- Clamps a camera window to the front of an inspection rover and protects it from knocks and splashes.
- Datum: middle of the lens opening on the wall's flat outer face; x across, z up.
- Wall: 15 mm lens opening. Four countersunk M4 × 16 screws, heads 9 mm across, at x = ±18.5, z = ±9.25; their threads start 2 mm behind the datum face and are 9.5 mm deep.
- Window: clear disc, 24 mm across and 1.5 mm thick. Between it and the wall goes a rubber ring, 24 mm outside, 18 mm inside, 2 mm thick, which wants a squeeze of about a fifth.
- The lens ends 0.5 mm in front of the wall; its wide view must not be cropped.
- Room: lamps 11.5 mm across at x = ±55.5, z = 7; the tyres reach 28 mm ahead of the wall.
- 200 a year.

The squeeze on the rubber should come from a machined depth and not from how hard someone turns the screws. The back therefore has a recess 3.1 mm deep: 1.5 mm of window plus 1.6 mm of rubber. When the bezel meets the wall, the ring is squeezed by a fifth. The recess is 24.6 mm across, which gives the disc room to expand.

It is milled from 6061-T6 bar, front first and then back, and anodised gold. At 6 mm thick it leaves 2.9 mm in front of the recess, and the M4 × 16 screws reach 8 mm into their threads.

The opening is 15 mm and flares at 45 degrees to 19.5 mm at the front, so the thickness doesn't narrow the picture. Outside it is 62 × 38 mm, well clear of the lamps, with 2.5 mm chamfers that shed knocks. The screws' countersinks are 9 mm, so the heads sit flush.

The model, in OpenSCAD:

```openscad
// Bezel. The origin is the brief's datum, but here y points up and z out of the wall.

$fn = 96;

CLEAR = 4.5;  // clearance hole, M4 thread
BEZEL_W = 62;
BEZEL_H = 38;
BEZEL_T = 6;
BEZEL_EDGE = 2.5;
EYE_D = 15;
EYE_MOUTH = 19.5;
BEZEL_SCREWS = [37, 18.5];
SINK_D = 9;
WINDOW_T = 1.5;
RECESS_D = 24.6;
PACKING_SET = 1.6;
RECESS_DEPTH = WINDOW_T + PACKING_SET;
eps = 0.01;

module recess() {
    translate([0, 0, -eps])
        cylinder(h = RECESS_DEPTH + eps, d = RECESS_D);
}

// Through hole with a 90 degree countersink in the front face
module csk_hole(d, mouth) {
    rotate_extrude()
        polygon([
            [0, -eps],
            [d / 2, -eps],
            [d / 2, BEZEL_T - (mouth - d) / 2],
            [mouth / 2 + eps, BEZEL_T + eps],
            [0, BEZEL_T + eps]
        ]);
}

module blank() {
    hull() {
        linear_extrude(BEZEL_T - BEZEL_EDGE)
            square([BEZEL_W, BEZEL_H], center = true);
        translate([0, 0, BEZEL_T - eps])
            linear_extrude(eps)
                square([BEZEL_W - 2 * BEZEL_EDGE, BEZEL_H - 2 * BEZEL_EDGE], center = true);
    }
}

module bezel() {
    difference() {
        blank();
        csk_hole(EYE_D, EYE_MOUTH);
        for (x = [-1, 1], y = [-1, 1])
            translate([x * BEZEL_SCREWS[0] / 2, y * BEZEL_SCREWS[1] / 2, 0])
                csk_hole(CLEAR, SINK_D);
        recess();
    }
}

bezel();
```
